A loose plate closes one side of a vane pump's rotor and is pushed onto the cam ring by outlet oil at 160 bar. Heights are from its working face, angles about the shaft.

- It slides in an 80 mm bore up to 12 mm height. A 32 mm bore, from 29 to 39 mm, holds an O-ring between 30.5 and 34.5 mm, which must seal the oil behind the plate from the shaft.
- A spring, 40 mm outside, of 3.5 mm wire, stands between 12 and 29 mm.
- The shaft's 22.4 mm spline must pass through.
- Outlet zones: 90° and 270°, 25 to 31 mm radius. Inlet zones: 0° and 180°, 25 to 38 mm; inlet oil arrives through the ring and must enter the rotor from this side too.
- Outlet oil must reach the vanes' feet at 17.5 mm radius.
- Leakage round the shaft must return to the inlet.
- Two 5 mm dowels, at 35.5 mm radius, 90° and 270°, stand 6 mm into the plate.
- Either rotation; 3,000 a year.

So many windows and pockets in one face suit pressing: the plate is sintered steel, and only face, rim and neck are ground. The holes are drilled.

Rim and neck are 0.06 mm smaller than their bores, so the plate can follow the ring. The neck is 38 mm above the working face at its end, past the O-ring, and its 23 mm bore clears the spline by 0.3 mm a side.

Two kidney windows let the outlet oil through to the back. A notch at each end of them softens the pressure rise in either rotation. Pockets 3 mm deep turn the inlet oil into the rotor.

Four 2.5 mm holes feed a ring groove under the vanes. The spring stands over these holes, so shallow channels in the back lead oil in beneath it. A slanted 3 mm drilling joins the bore to one inlet pocket and drains the leakage. It passes well under the pressure groove. The dowels are a light drive fit.

The model, in build123d:

```python
"""Front plate."""

import math
from types import SimpleNamespace
from build123d import *

FRONT = SimpleNamespace(
    width=18, side=98, bolt_pitch=73, bolt=12, pitch=1.75, tap_drill=10.2, bolt_length=100, turn=0,
    major=31.5, minor=28, ramp_r=19.5, rotor_d=55, teeth=26, vane_h=10, root_r=19, root_d=3.5, feed_r=17.5,
    inlet_r=31.5, inlet_w=13, outlet_r=28, outlet_w=6, hole_r=35.5, oil_holes=(3, 4, 4.5, 4, 3),
    pin_d=5, pin_length=30, plate_d=80, bore=23, spring_d=40, wire=3.5, coils=2, spring_length=17, spring_free=23)
REAR = SimpleNamespace(
    width=26, side=81, bolt_pitch=60, bolt=10, pitch=1.5, tap_drill=8.5, bolt_length=75, turn=45,
    major=24.5, minor=22, ramp_r=15.5, rotor_d=43, teeth=20, vane_h=7.5, root_r=15, root_d=3, feed_r=14,
    inlet_r=25, inlet_w=11, outlet_r=22, outlet_w=5, hole_r=28.5, oil_holes=(2.5, 3, 3.5, 3, 2.5),
    pin_d=4, pin_length=35, plate_d=65, bore=19, spring_d=24, wire=3, coils=4, spring_length=24, spring_free=29)
DWELL = 34
PLATE_T = 12
PLATE_PLAY = 0.06
POCKET_H, GROOVE_H, FEED_D, NOTCH_R = 3, 1.5, 2.5, 2  # in the plates' faces
CHANNEL_R, CHANNEL_H, CHANNEL_L, CHANNEL_END = 2, 1.5, 9, 1.8  # in the front plate's back, under its spring
NECK_D, NECK_H = 32, 26  # the front plate's sealing neck
RIM_LEAD, NECK_LEAD = (0.35, 1.3), (0.6, 1.7)  # lead-ins on the plates, radial and axial
SPIGOT_D, SPIGOT_H = 17, 5  # centres the rear spring
PIN_PLAY, PIN_SLIP, PIN_FIT, REAM_STOCK, REAM_SHORT = 0.1, 0.03, 0.01, 0.2, 0.7
FRONT.in_plate, FRONT.in_housing = -PIN_FIT, PIN_SLIP  # the dowels stand in the piece that their section is built on
REAR.in_plate, REAR.in_housing = PIN_PLAY, -PIN_FIT
BODY_L, HOUSING_L = 62, 64
HOUSING_Z = -BODY_L - FRONT.width
REAR_RING_Z = HOUSING_Z - HOUSING_L
COVER_Z = REAR_RING_Z - REAR.width
FRONT.z, REAR.z = HOUSING_Z, COVER_Z
FRONT.thread, REAR.thread = 21, 17.5  # tapped depths
DRILL_POINT = 140
SEAL_DRAIN = SimpleNamespace(d=3, length=26, slope=155, turn=0, at=(17.5, 0, 6.5))  # behind the lip seal, in the front plate
UP = (Align.CENTER, Align.CENTER, Align.MIN)


def turned(*points):
    """Revolves a half section of (radius, z); a third number rounds that corner."""
    with BuildPart() as part:
        with BuildSketch(Plane.XZ) as half:
            Polygon(*(p[:2] for p in points), align=None)
            for *corner, r in (p for p in points if len(p) == 3):
                fillet(half.vertices().sort_by_distance(corner)[0], r)
        revolve(axis=Axis.Z)
    return part.part


def pins(s):
    return PolarLocations(s.hole_r, 2, 90)


def drilled(d, depth, thread_d=0, thread=0):
    """A blind hole down from z = 0, with its drill point and its thread at the major diameter."""
    mouth = [(thread_d / 2, 0), (thread_d / 2, -thread), (d / 2, -thread)] if thread else [(d / 2, 0)]
    with BuildPart() as hole:
        with BuildSketch(Plane.XZ):
            Polygon((0, 0), *mouth, (d / 2, -depth), (0, -depth - d / 2 / math.tan(math.radians(DRILL_POINT / 2))), align=None)
        revolve(axis=Axis.Z)
    return hole.part


def pin_depth(s):
    return (s.pin_length - s.width) / 2 + 0.5


def pin_hole(s, play):
    return drilled(round(s.pin_d + play, 1) - REAM_STOCK, pin_depth(s) + REAM_SHORT, s.pin_d + play, pin_depth(s))


def drain_plane(drain):
    """Looks back along a slanted drilling from where it starts."""
    slope = math.radians(drain.slope)
    way, middle = (Vector(v).rotate(Axis.Z, drain.turn) for v in ((math.cos(slope), 0, math.sin(slope)), drain.at))
    return Plane(middle - way * drain.length / 2, z_dir=-way)


def port_arc(r, width):
    """Half the angle of a kidney's centre line: with its round ends it spans one ramp of the cam."""
    return (90 - DWELL) / 2 - math.degrees(math.asin(width / 2 / r))


def kidneys(r, width, turn):
    with BuildSketch() as ports:
        for middle in (turn, turn + 180):
            with BuildLine(mode=Mode.PRIVATE) as line:
                CenterArc((0, 0), r, middle - port_arc(r, width), 2 * port_arc(r, width))
            SlotArc(line.edge(), width)
    return ports.sketch


def pressure_pattern(s):
    """Outlet kidneys and the groove that feeds the vane roots. Both side faces have them, so the rotor floats between equal pressures."""
    with BuildSketch() as pattern:
        Circle(s.feed_r + s.root_d / 2)
        Circle(s.feed_r - s.root_d / 2, mode=Mode.SUBTRACT)
        add(kidneys(s.outlet_r, s.outlet_w, 90))
    return pattern.sketch


def plate_round(d, low, high, lead):
    """(radius, z) of a plate's rim or neck, which ends in a lead-in."""
    r = (d - PLATE_PLAY) / 2
    return [(r, low), (r, high - lead[1]), (r - lead[0], high)]


def plate_blank(s, stock=0):
    """A pressure plate as sintered, with stock where it is ground; its working face is z = 0."""
    face, arc, back = Plane.XY.offset(-stock), port_arc(s.outlet_r, s.outlet_w), PLATE_T + (NECK_H if s is FRONT else SPIGOT_H)
    hub = plate_round(NECK_D + 2 * stock, PLATE_T, back, NECK_LEAD) if s is FRONT else [(SPIGOT_D / 2, PLATE_T), (SPIGOT_D / 2, back)]
    rim = plate_round(s.plate_d + 2 * stock, -stock, PLATE_T, RIM_LEAD)
    if stock:  # the rim is pressed square, and its lead-in ground
        rim = [rim[0], (rim[0][0], PLATE_T)]
    with BuildPart() as plate:
        add(turned((0, -stock), *rim, *hub, (0, back)))
        for shape, depth in ((kidneys(s.outlet_r, s.outlet_w, 90), PLATE_T), (kidneys(s.inlet_r, s.inlet_w, 0), POCKET_H), (pressure_pattern(s), GROOVE_H)):
            with BuildSketch(face):
                add(shape)
            extrude(amount=depth + stock, mode=Mode.SUBTRACT)
        with Locations(face):  # as wide as the housing's bore on the rotor's other side
            Cylinder(s.bore / 2, (back if s is FRONT else GROOVE_H) + stock, align=UP, mode=Mode.SUBTRACT)
        for hand in (1, -1):  # notches soften the pressure rise, in either direction of rotation
            with PolarLocations(s.outlet_r + 1, 2, 90 + hand * arc), Locations((0, 0, -NOTCH_R / 4)):
                Cone(NOTCH_R, NOTCH_R / 5, s.outlet_w, rotation=(-90 * hand, 0, 0), align=UP, mode=Mode.SUBTRACT)
        if s is FRONT:  # its spring stands over the feed holes: channels lead the oil in under it
            channel = turned((0, 0), (CHANNEL_R, 0, CHANNEL_END), (CHANNEL_R, CHANNEL_L, CHANNEL_END), (0, CHANNEL_L))
            with feed_holes(s), Locations((-FEED_D / 2, 0, PLATE_T + CHANNEL_R - CHANNEL_H)):
                add(channel, rotation=(0, 90, 0), mode=Mode.SUBTRACT)
    return plate.part


def feed_holes(s):
    return PolarLocations(s.feed_r, 4, 45)


s = FRONT

with BuildPart() as plate:
    add(plate_blank(s))
    with feed_holes(s):
        Hole(FEED_D / 2)
    with Locations(Rot(0, 180, 0)), pins(s):
        add(pin_hole(s, s.in_plate), mode=Mode.SUBTRACT)
    if s is FRONT:
        with Locations(drain_plane(SEAL_DRAIN)):
            add(drilled(SEAL_DRAIN.d, SEAL_DRAIN.length), mode=Mode.SUBTRACT)

result = plate.part
```
